Job: carry a servomotor's torque into the first stage of a cycloidal reducer, in the waist and the shoulder of a robot.

Heights are in mm from the reducer's output face toward the motor.

- Two gears of module 1, 54 teeth and 20° run 36 from the axis, between heights 2 and 12.
- Two discs between 22 and 42 have 24 mm bores that swing 1.3 off the axis. Above them the bore is 34.
- The motor's spigot ends at 87. Its 19 mm shaft reaches down to 58, with a 6 × 6 key from 65 to 84 and an M6 thread 18 deep in its end.
- Below the output face there is a room 26 across and 7 deep.
- Torque is 5.7 N m continuous and 17 N m peak, at up to 4,500 rpm, in grease.
- 1,000 a year.

The centre distance fixes 18 teeth. At peak, each of the two meshes takes 17 / 0.009 / 2 = 944 N. On 10 mm of shared face the root stress is 944 / (10 × 1 × 0.31) = about 305 MPa. That calls for hard teeth on a tough core, so I use 16MnCr5, turned, slotted, hobbed and case-hardened.

Behind the 12 mm teeth, a 15 mm neck lies below the tooth root and runs for 16 mm, so that the hob can run out. The shaft is then 20 mm through the swinging discs, with 0.7 mm to spare, and widens to a 30 mm hub from height 51 to 85. At peak, the neck sees 27 MPa of shear.

The hub's 19 mm bore has a 6 mm keyway, 21 mm long. The slotting tool runs out into a 25.2 mm groove. A 6.6 mm hole runs down the middle for a long M6 screw, whose head sits in the room below.

CAD program (CadQuery, mm):

```python
"""Main pinion."""

import math
import cadquery as cq


def polar(r, angle):
    return r * math.cos(math.radians(angle)), r * math.sin(math.radians(angle))


LEAD_IN = 0.5
CLEAR = 6.6
MODULE = 1
MOTOR = 93
PINION_TEETH = 18
BACKLASH = 0.08
TIP, FACE, NECK, HUB, HUB_LONG, GAP = 1, 12, 16, 30, 34, 8
SHAFT, SHAFT_LONG, KEY = 19, 35, 6


def gear(module, teeth, z, face):
    """Involute spur teeth of 20 degrees."""
    r, alpha = module * teeth / 2, math.radians(20)
    base, root, tip = r * math.cos(alpha), r - 1.25 * module, r + module

    def involute(a):
        return math.tan(a) - a

    def half(q):
        return math.degrees((math.pi * module / 2 - BACKLASH) / (2 * r) + involute(alpha) - involute(math.acos(min(base / q, 1))))

    start = max(base, root)
    middle = (start + tip) / 2
    profile = cq.Workplane("XY", origin=(0, 0, z)).moveTo(*polar(root, -half(start)))
    for k in range(teeth):
        mid = 360 * k / teeth
        profile = (
            profile
            .lineTo(*polar(start, mid - half(start)))
            .threePointArc(polar(middle, mid - half(middle)), polar(tip, mid - half(tip)))
            .threePointArc(polar(tip, mid), polar(tip, mid + half(tip)))
            .threePointArc(polar(middle, mid + half(middle)), polar(start, mid + half(start)))
            .lineTo(*polar(root, mid + half(start)))
            .threePointArc(polar(root, mid + 180 / teeth), polar(root, mid + 360 / teeth - half(start)))
        )
    return profile.close().extrude(face)


def spun(profile):
    """A profile (radius, height) revolved about Z."""
    return cq.Workplane("XZ").polyline(profile).close().revolve(360, (0, 0, 0), (0, 1, 0))


KEYWAY_TO, KEYWAY_LONG = SHAFT / 2 + 2.8, 21  # DIN 6885, 6 x 6
KEY_RELIEF_D, KEY_RELIEF_WIDE = 25.2, 4  # the slotting tool runs out into it

top, teeth_top = MOTOR - GAP, TIP + FACE
neck = math.floor(MODULE * (PINION_TEETH - 2.5))
seat = MOTOR - SHAFT_LONG
keyway_end = top - KEYWAY_LONG

body = spun([
    (0, teeth_top),
    (neck / 2, teeth_top),
    (neck / 2, teeth_top + NECK),
    (10, teeth_top + NECK),
    (10, top - HUB_LONG),
    (HUB / 2, top - HUB_LONG),
    (HUB / 2, top),
    (0, top),
])
bore = spun([
    (0, TIP),
    (CLEAR / 2, TIP),
    (CLEAR / 2, seat),
    (SHAFT / 2, seat),
    (SHAFT / 2, top - LEAD_IN),
    (SHAFT / 2 + LEAD_IN, top),
    (0, top),
])
keyway = (
    cq.Workplane("XY", origin=(0, 0, keyway_end))
    .box(KEYWAY_TO, KEY, KEYWAY_LONG, centered=(False, True, False))
)
key_relief = (
    cq.Workplane("XY", origin=(0, 0, keyway_end - KEY_RELIEF_WIDE))
    .circle(KEY_RELIEF_D / 2)
    .extrude(KEY_RELIEF_WIDE)
)

result = (
    body
    .union(gear(MODULE, PINION_TEETH, TIP, FACE))
    .cut(bore)
    .cut(keyway)
    .cut(key_relief)
)
```
